The barrel of a 50 mm air cylinder guides the piston, joins the two end caps and carries position switches. Sizes are in mm from the bore axis and either end face.

- Piston: bore 50 H8, smooth for sliding seals. Seals 51.2 across when relaxed must enter from either end.
- Caps: 102 apart. Spigots 51.95 across, 2 long; O-rings press on the end faces between 52.2 and 56.4 diameter.
- Cap screws: M12 x 1.25, four per end on a 50 square, reaching 15.5 in. M6 bolts must pass right through on the same axes.
- Outline shared with the caps: 68 square, corners 11; one side has a strip 35 wide at its foot, 33 at its top, 37 from the axis.
- Switches: two T-slots, 14 apart, on each other side; mouth 5, inside 6.5, lip 1.2, depth 5. They sense a magnet in the piston.
- 10 bar, -20 to 80 °C.
- 20,000 a year, in several lengths.

The section is constant and the length varies with the order, so I extrude it in 6063-T6 and saw it off. Aluminium also lets the magnet's field through to the switches. Slots, strip and four corner channels all come from the die.

The channels are 10.8 mm, the tapping size for M12 x 1.25, and leave room for the M6 bolts. I tap them 18 mm deep at each end, 2.5 mm more than the screws reach. The thinnest wall under pressure is 3.3 mm, between a slot and the counterbore at each end. At 10 bar it carries about 1 × 26/3.3 = 8 MPa.

Each end is bored to 52 mm, 2 mm deep, to centre the cap. Behind that, a cone narrows from 51.8 mm to the bore at 30 degrees to the axis. It starts wider than the 51.2 mm seal, so the seal is squeezed gradually and meets no sharp step. The bore is honed, and anodising gives the seals a hard surface to run on.

CAD program (build123d, mm):

```python
"""Barrel."""

import math
from build123d import *

WIDTH = 68
HEIGHT = 71
LENGTH = 131
CORNER_R = 11
STRIP_TOP = 33
STRIP_FOOT = 35
STRIP_R = 0.8
PROFILE_EDGE_R = 0.3
SLOT_PITCH = 14
SLOT_MOUTH = 5  # T-slot for standard cylinder switches
SLOT_WIDTH = 6.5
SLOT_DEPTH = 5
SLOT_LIP = 1.2
AXIS_Z = WIDTH / 2
PORT_FACE = HEIGHT - AXIS_Z
BORE = 50  # H8, honed
EDGE = 0.3
LEAD_ANGLE = 30
LEAD_SLOPE = math.tan(math.radians(LEAD_ANGLE))
PILOT_D = 52  # H7 counterbore in each end of the barrel, which centres the cap
SCREW_SQUARE = 50
SCREW_D = 12
CAP_T = 14.5
SPIGOT_L = 2
BARREL_L = LENGTH - 2 * CAP_T
MOUTH_D = 51.8  # the cone into the bore begins wider than the fitted piston seal
BORE_FROM = SPIGOT_L + (MOUTH_D - BORE) / 2 / LEAD_SLOPE
CHANNEL_D = 10.8
BARREL_THREAD_L = 18
ON_BASE = (Align.CENTER, Align.CENTER, Align.MIN)
SCREW_PLACES = [(x * SCREW_SQUARE / 2, y * SCREW_SQUARE / 2) for x, y in ((1, 1), (-1, 1), (-1, -1), (1, -1))]


def half_section(*points, plane=Plane.XZ):
    """The closed outline through (radius, height) points that a round feature is revolved from."""
    with BuildSketch(plane) as section:
        with BuildLine():
            Polyline(*points, close=True)
        make_face()
    return section.sketch


def body_outline():
    """Rounded square with the port strip on top."""
    with BuildSketch() as outline:
        RectangleRounded(WIDTH, WIDTH, CORNER_R)
        Polygon((STRIP_FOOT / 2, AXIS_Z), (STRIP_TOP / 2, PORT_FACE), (-STRIP_TOP / 2, PORT_FACE), (-STRIP_FOOT / 2, AXIS_Z), align=None)
        fillet(outline.vertices().filter_by(lambda v: abs(v.X) < STRIP_FOOT / 2 + 1), STRIP_R)
    return outline.sketch


def body_profile():
    """The outline with two switch slots in each side that has no port."""
    with BuildSketch() as profile:
        add(body_outline())
        with PolarLocations(WIDTH / 2 - SLOT_DEPTH, 3, start_angle=180, angular_range=270):
            with GridLocations(0, SLOT_PITCH, 1, 2):
                Rectangle(SLOT_DEPTH - SLOT_LIP, SLOT_WIDTH, align=(Align.MIN, Align.CENTER), mode=Mode.SUBTRACT)
                Rectangle(SLOT_DEPTH, SLOT_MOUTH, align=(Align.MIN, Align.CENTER), mode=Mode.SUBTRACT)
        fillet(profile.vertices().filter_by(lambda v: min(abs(v.X), abs(v.Y)) < SLOT_PITCH), PROFILE_EDGE_R)
    return profile.sketch


with BuildPart() as barrel:
    extrude(body_profile(), BARREL_L)
    Cylinder(BORE / 2, BARREL_L, align=ON_BASE, mode=Mode.SUBTRACT)
    # At each end the cap's pilot, and behind it the cone that leads the piston in
    end = half_section((0, 0), (PILOT_D / 2 + EDGE, 0), (PILOT_D / 2, EDGE), (PILOT_D / 2, SPIGOT_L), (MOUTH_D / 2, SPIGOT_L), (BORE / 2, BORE_FROM), (0, BORE_FROM))
    revolve(end, Axis.Z, mode=Mode.SUBTRACT)
    revolve(end.mirror(Plane.XY.offset(BARREL_L / 2)), Axis.Z, mode=Mode.SUBTRACT)
    with Locations(*SCREW_PLACES):
        Cylinder(CHANNEL_D / 2, BARREL_L, align=ON_BASE, mode=Mode.SUBTRACT)
    with Locations(Plane((0, 0, 0), z_dir=(0, 0, -1)), Plane.XY.offset(BARREL_L)):
        with Locations(*SCREW_PLACES):
            CounterSinkHole(SCREW_D / 2, SCREW_D / 2 + EDGE, BARREL_THREAD_L, 90)

result = barrel.part
```
